The rear half of a drone's hand-tilted camera housing has three jobs: close the case, hold the lens module forward, and let its flat cable out. Origin on the tilt axis at mid-width; x along that axis, y up, z forward along the view.

- Front half: joint at z = 0, 1.1 mm screw holes at x ±6.7, 4.5 mm deep. Its shell is an ellipsoid about the x axis, 10.5 mm in radius and 12.8 mm in half length, cut flat at x ±10.2.
- Lens module: its back is at z 2.2, with a foam pad, 6 × 5 mm and 1.5 thick, stuck on it. Squeeze the pad by about 0.5 mm.
- Cable: 5 mm wide at most, leaving below the module and needing slack for the tilt.
- Cheeks: 3.8 mm bores on the tilt axis, from x ±11 to ±12.5. An O-ring, 3.5 × 1 mm, lies round each pivot, squeezed between the cheek and the housing's flat end; its friction holds the tilt.
- Stop: when the camera is level, a fixed rib lies 1.1 mm behind the axis, from y 13.5 up.

Fingers turn it, so no screw heads should stand out. 200,000 a year.

ABS, injection moulded, continues the front half's shape with a 1.15 mm wall. The joint runs through the tilt axis, so half of each 3.6 mm trunnion is moulded here and the part draws straight.

Two ribs, 1 mm thick and 6 mm long, rise to z 1.2. The pad's free face would be at z 0.7, so they squeeze it by 0.5 mm. Foam takes up the tolerances of module and housing, which a hard rib would not.

The screws sit in 3.1 mm sinks whose floors are 1.2 mm behind the joint. A 5 mm screw then enters the front half by 3.8 mm, and its head is well below the surface. A slot 6 mm wide, under the pad's ribs, lets the cable out to the rear.

The fin, 4 mm wide, reaches y 15.45. Its rear face is 1.1 mm behind the axis and meets the fixed rib when the camera is level.

The part in CadQuery (millimetres):

```python
"""Camera back. Its two ribs squeeze the foam pad that presses the lens module into the front half."""

import math
import cadquery as cq

WALL = 1.0
DRAFT = 1.0
RIB = 1.0
CLEAR = 1.6
SINK = 3.1
SINK_BOSS = 4.9
DECK = 1.2
CAMERA_R, CAMERA_LONG, CAMERA_HALF = 10.5, 12.8, 10.2  # an ellipsoid with flat ends
CAMERA_WALL = 1.15
TRUNNION_D = 3.6
TRUNNION_END = 12.4
MODULE_Z = 2.2
LENS_PAD, LENS_PAD_SQUEEZE = (6, 5, 1.5), 0.5
CAMERA_SCREW_X = 6.7
FIN_R, FIN_W, FIN_T = 15.45, 4, 2.2  # the camera's stop


def tan(degrees):
    return math.tan(math.radians(degrees))


def whole(half):
    """A half outline with its mirror image, anticlockwise."""
    return [*half, *((-x, y) for x, y in reversed(half) if x)]


def drafted(x0, x1, y0, y1, z0, z1, lean=DRAFT):
    """A rectangular prism that widens from z0 down to z1. It has the given outline at z0."""
    grow = 2 * (z0 - z1) * tan(lean)
    return (
        cq.Workplane("XY", origin=((x0 + x1) / 2, (y0 + y1) / 2, z1))
        .rect(x1 - x0 + grow, y1 - y0 + grow)
        .extrude(z0 - z1, taper=lean)
    )


def post(x, y, z0, z1, d, lean=DRAFT):
    """A round boss or cored hole, d across at z0, that widens down to z1."""
    length = z0 - z1
    cone = cq.Solid.makeCone(
        d / 2, d / 2 + length * tan(lean), length, cq.Vector(x, y, z0), cq.Vector(0, 0, -1)
    )
    return cq.Workplane(obj=cone)


def camera_ball(by=0):
    long, r, half = CAMERA_LONG - by, CAMERA_R - by, CAMERA_HALF - by
    ends = (
        cq.Workplane("XZ")
        .polyline(whole([(half - 0.2, -12), (half, 0), (half - 0.2, 12)]))
        .close()
        .extrude(12, both=True)
    )
    return (
        cq.Workplane("XY")
        .moveTo(long, 0)
        .ellipseArc(long, r, 0, 180)
        .close()
        .revolve(360, (0, 0, 0), (1, 0, 0))
        .intersect(ends)
    )


def camera_half():
    trunnions = cq.Workplane("YZ").circle(TRUNNION_D / 2).extrude(TRUNNION_END, both=True)
    fin = cq.Workplane("XY").box(FIN_W, FIN_R, FIN_T, centered=(True, False, True))
    front = cq.Workplane("XY").box(40, 40, 20, centered=(True, True, False))
    return camera_ball().union(trunnions).union(fin).cut(camera_ball(CAMERA_WALL)).cut(front)


def camera_sinks():
    return post(CAMERA_SCREW_X, 0, -DECK, -11, SINK, 0.55).mirror("YZ", union=True)


def flat_cable_slot():
    return drafted(-3, 3, -6.2, -4.4, -6, -11)


inside = (
    post(CAMERA_SCREW_X, 0, 0, -11, SINK_BOSS, 0.55)
    .union(drafted(CAMERA_SCREW_X, 11, -2.2, 2.2, 0, -11, 0.55))
    .mirror("YZ", union=True)
)
for x in (-1.6, 1.6):
    inside = inside.union(
        drafted(x - RIB / 2, x + RIB / 2, -3, 3, MODULE_Z - LENS_PAD[2] + LENS_PAD_SQUEEZE, -11, 0.55)
    )
inside = inside.intersect(camera_ball(WALL / 2))

screw_holes = (
    cq.Workplane("XY", origin=(0, 0, 0.1))
    .pushPoints([(-CAMERA_SCREW_X, 0), (CAMERA_SCREW_X, 0)])
    .circle(CLEAR / 2)
    .extrude(-2.1)
)

back = (
    camera_half()
    .union(inside)
    .cut(camera_sinks())
    .cut(screw_holes)
    .cut(flat_cable_slot())
)

result = back
```
